This part is the body of a counter tray that shows finger rings upright; 5,000 are needed a year. From its centre, with x along the rows, it holds three pairs of padded strips, 75.5 mm long at y = 0 and 42 mm long at y = ±29 mm, each pair pressed to 15.5 mm wide, with end corners of 2.5 mm radius and crowns 9.9 mm above the surface that carries them, not above the top face. Rings of 17 to 24 mm outside diameter stand on that same surface with at least a third in view, and the trays, neither square nor rectangular, stand edge to edge without gaps, fit in a 120 mm square 18 mm high, weigh at most 70 g without strips, look pale and natural, and wipe clean.

A hexagon tiles without being square, and its long middle suits one long row between two short ones. I take beech, 15 mm thick and 106 mm across corners: 84.6 cm³ at 0.72 g/cm³ is 61 g. At 18 mm thick, with the same pockets, it would be 77 g.

The pockets are 76 and 42.5 mm long, which leaves the strips 0.25 mm at each end. They are 10 mm deep, so the crowns end 0.1 mm below the face and a 17 mm ring shows 7 mm, or 41%. Under them is a 5 mm floor. Between the pockets stand 13.5 mm of wood, and about 9.1 mm outside the short ones.

Pockets, outline and top edges are all cut from above, in one set-up on a router. The 2.5 mm pocket corners suit a cutter under 5 mm in diameter. The outer edges are broken by 0.5 mm and the pocket rims by 0.2 mm. Clear lacquer lets the wood be wiped.

CAD program (OpenSCAD, mm):

```openscad
// Base.

$fn = 96;

ACROSS_CORNERS = 106;
THICKNESS = 15;
CORNER_R = 1;
EDGE_BREAK = 0.5;
LONG_POCKET = 76;
SHORT_POCKET = 42.5;
POCKET_WIDTH = 15.5;
POCKET_R = 2.5;
RIM_BREAK = 0.2;
POCKET_PITCH = 29;
POCKET_DEPTH = 10;  // a ring pushed home stands on the floor with half of it showing
SHORT_ROWS = [-POCKET_PITCH, POCKET_PITCH];

eps = 0.01;

module corner_post() {
    cylinder(r = CORNER_R - EDGE_BREAK, h = THICKNESS);
    translate([0, 0, EDGE_BREAK])
        cylinder(r = CORNER_R, h = THICKNESS - 2 * EDGE_BREAK);
}

// routed on top, sanded underneath
module base() {
    hull()
        for (a = [0 : 60 : 300])
            rotate(a)
                translate([ACROSS_CORNERS / 2 - CORNER_R / cos(30), 0, 0])
                    corner_post();
}

module at_pocket_corners(length) {
    for (x = [-1, 1], y = [-1, 1])
        translate([x * (length / 2 - POCKET_R), y * (POCKET_WIDTH / 2 - POCKET_R), 0])
            children();
}

module pocket(length) {
    translate([0, 0, THICKNESS - POCKET_DEPTH])
        hull()
            at_pocket_corners(length)
                cylinder(r = POCKET_R, h = POCKET_DEPTH + eps);

    // rim
    translate([0, 0, THICKNESS - RIM_BREAK])
        hull()
            at_pocket_corners(length)
                cylinder(r1 = POCKET_R, r2 = POCKET_R + RIM_BREAK + eps, h = RIM_BREAK + eps);
}

difference() {
    base();
    pocket(LONG_POCKET);
    for (y = SHORT_ROWS)
        translate([0, y, 0])
            pocket(SHORT_POCKET);
}
```
